- The barrel of a spring-driven parachute launcher on a drone. A plate slides up it and throws out the packed canopy.
- Datum: the tube's foot, z = 0, standing on a 58 mm flange. A 55.7 mm rim on that flange reaches 8 mm up inside, for bonding.
- Contents: the plate's underside rests at z = 47; its disc is 4 mm thick and 55.4 mm across. Above it come 139 mm of packed canopy and a lid that sits 10 mm deep.
- The lid's O-ring has a 2 mm cord and measures 56.8 mm across in its groove. Its middle sits 5 mm below the mouth, in a 56 mm bore.
- A support ring with a 58.6 mm bore goes round the tube at z = 129 to 143.
- Load: the O-ring drags on the tube with up to 35 N at launch.
- Rain outside. 80 a year.

The contents add up to the length: 47 + 4 + 139 + 10 = 200 mm. A 56 mm bore inside a 58.6 mm support suggests drawn 6061 tube, 58 x 1 mm. Its bore is already smooth enough for the plate to slide in, and 35 N is nothing to this wall.

The work is at the ends, in the lathe. The lid's ring is 56.8 mm across, so a square 56 mm mouth would shave it. I bore the mouth to 57 mm with a 15 degree lead-in, 1.9 mm long, and blend it into the bore with a 2 mm radius. The ring then seats about 3 mm past the lead-in, on the plain bore.

At the mouth 0.5 mm of wall remains, so all end edges are rounded to 0.2 mm, for the canopy's sake and for fingers. Only the outside is painted; paint in the bore would narrow it.

The model, in FreeCAD:

```python
"""Launcher tube."""

import math
import FreeCAD as App
import Part
from FreeCAD import Vector

CAN_D = 58
CAN_WALL = 1
CAN_L = 200
CAN_MOUTH_D, CAN_MOUTH_ANGLE, CAN_MOUTH_BLEND = 57, 15, 2  # lead-in to ISO 3601-2, wider than the lid's ring in its groove
CAN_EDGE = 0.2  # radius on the edges of both ends
CAN_BORE = CAN_D - 2 * CAN_WALL
CAN_THROAT_Z = CAN_L - (CAN_MOUTH_D - CAN_BORE) / 2 / math.tan(math.radians(CAN_MOUTH_ANGLE))  # where the lead-in meets the bore


def round_edges(part, d, z):
    """The circular edges about the z axis of diameter d at height z."""
    return [e for e in part.Edges if isinstance(e.Curve, Part.Circle) and abs(2 * e.Curve.Radius - d) < 1e-3 and (e.Curve.Center - Vector(0, 0, z)).Length < 1e-3]


tube = Part.makeCylinder(CAN_D / 2, CAN_L)
tube = tube.cut(Part.makeCylinder(CAN_BORE / 2, CAN_L))
cone_h = CAN_MOUTH_D / 2 / math.tan(math.radians(CAN_MOUTH_ANGLE))
tube = tube.cut(Part.makeCone(0, CAN_MOUTH_D / 2, cone_h, Vector(0, 0, CAN_L - cone_h)))
tube = tube.makeFillet(CAN_MOUTH_BLEND, round_edges(tube, CAN_BORE, CAN_THROAT_Z))
ends = [(CAN_D, 0), (CAN_BORE, 0), (CAN_D, CAN_L), (CAN_MOUTH_D, CAN_L)]
tube = tube.makeFillet(CAN_EDGE, [e for d, z in ends for e in round_edges(tube, d, z)])

result = tube
Part.show(result)
```
